Keeps dirt out and purge air in where a steel jaw slides in a gripper's channel. Datum: gripper centre line, level with the jaw's underside, jaw closed, X outward, Z up.

- Jaw tail: 11 mm wide, X 36.8 to 39.3, from Z 3 to the top at Z 17.5. Beyond it a barb is 14 wide.
- Jaw's top edges: rebates outside Y ±8.6, 1.5 deep, X 0.5 to 36.8, each with a 3 mm round notch at X 5.5.
- Channel: walls Y ±10.5, floor Z −0.5.
- Rails: tips at Y ±7.5, 5 high about Z 8.5, 45° flanks, full section up to X 47.3.
- A separate lip wipes the top at Z 17.5.
- Slides 8 mm outward; drag should stay below about 18 N with the other lips.
- Grease, coolant, 5 to 60 °C, 0.5 bar.
- 3,000 a year.

Low drag and a profile full of corners point to thin, soft lips rather than a solid block pressed in the channel. I use nitrile of 50 Shore A, which stands grease and coolant, compression-moulded in one piece.

A collar 2.5 mm thick fills the gap between jaw and barb. Its body stays 0.2 mm clear of channel and rails. Only a 0.4 mm lip at each end touches, with 0.15 mm of press. The collar is open at the top so that it snaps over the tail, and the barb then holds it. Fully out, it reaches X 47.3, just where the rail's full section ends.

From the collar two strips run forward in the jaw's rebates, each with two small lips against the wall. Strips this long would stretch and lag, so a round lug near the front of each sits in the jaw's notch and pulls it along.

The model, in FreeCAD:

```python
"""Jaw seal."""

from math import sqrt
import FreeCAD as App
import Part
from FreeCAD import Vector

HEAD_L = 96
TOP = 65.5
END = HEAD_L / 2
CHANNEL_W, FLOOR = 21, TOP - 20
WEDGE_Z = FLOOR + 0.5  # underside of wedge and jaws
RAIL_Z = 54.5
RAIL_TIP_H = 5
RAIL_TIP = 7.5
GUIDE_Z = RAIL_Z - WEDGE_Z
JAW_IN = 0.5
JAW_OUT = 36.8
JAW_H = 17.5
TAIL_W = 11
TAIL_Z = 3
BARB_X = 39.3
STRIP_Y, STRIP_H, LUG_X, LUG_D = 8.6, 1.5, 5.5, 3  # rebate for the seal's strip, and the lug that draws it along
LIP_T, LIP_PRESS, LIP_RELIEF = 0.4, 0.15, 0.2
FINGER_X = 26.5


def guide_section(half_width, bottom, top, flank_play, tip_play):
    """What fits between the two rails, as (y, z)."""
    tip = RAIL_TIP - tip_play
    near = RAIL_TIP_H / 2 - tip_play + flank_play * sqrt(2)
    far = near + half_width - tip
    side = [(half_width, bottom), (half_width, GUIDE_Z - far), (tip, GUIDE_Z - near), (tip, GUIDE_Z + near), (half_width, GUIDE_Z + far), (half_width, top)]
    return side + [(-y, z) for y, z in reversed(side)]


def extrude_section(section, x, length):
    """Solid with a (y, z) section, from x along +x."""
    points = [Vector(x, y, z) for y, z in section]
    return Part.Face(Part.makePolygon(points + points[:1])).extrude(Vector(length, 0, 0))


def shoulder_strips(edge):
    """The jaw seal's two strips with their lugs, level with the jaw's top."""
    z = JAW_H - STRIP_H
    strips = [Part.makeBox(JAW_OUT - JAW_IN, edge - STRIP_Y, STRIP_H, Vector(JAW_IN, y, z)) for y in (STRIP_Y, -edge)]
    lugs = [Part.makeCylinder(LUG_D / 2, STRIP_H, Vector(LUG_X, y, z)) for y in (STRIP_Y, -STRIP_Y)]
    return strips + lugs


wall, floor = CHANNEL_W / 2, FLOOR - WEDGE_Z

# Collar with two lips that wipe channel and rails
collar = extrude_section(guide_section(wall - LIP_RELIEF, floor + LIP_RELIEF, JAW_H, LIP_RELIEF, LIP_RELIEF), JAW_OUT, BARB_X - JAW_OUT)
lip_section = guide_section(wall + LIP_PRESS, floor - LIP_PRESS, JAW_H, -LIP_PRESS, -LIP_PRESS)
collar = collar.multiFuse([extrude_section(lip_section, x, LIP_T) for x in (JAW_OUT, BARB_X - LIP_T)])
collar = collar.cut(Part.makeBox(END, TAIL_W, JAW_H, Vector(FINGER_X - END / 2, -TAIL_W / 2, TAIL_Z)))

# Two-lipped strips run the jaw's whole length, under the separate lip that wipes the jaw's top
strips = shoulder_strips(wall - LIP_RELIEF)
for y in (wall - LIP_RELIEF, -wall - LIP_PRESS):
    for z in (JAW_H - STRIP_H, JAW_H - LIP_T):
        strips.append(Part.makeBox(JAW_OUT - JAW_IN, LIP_PRESS + LIP_RELIEF, LIP_T, Vector(JAW_IN, y, z)))

result = collar.multiFuse(strips).removeSplitter()
Part.show(result)
```
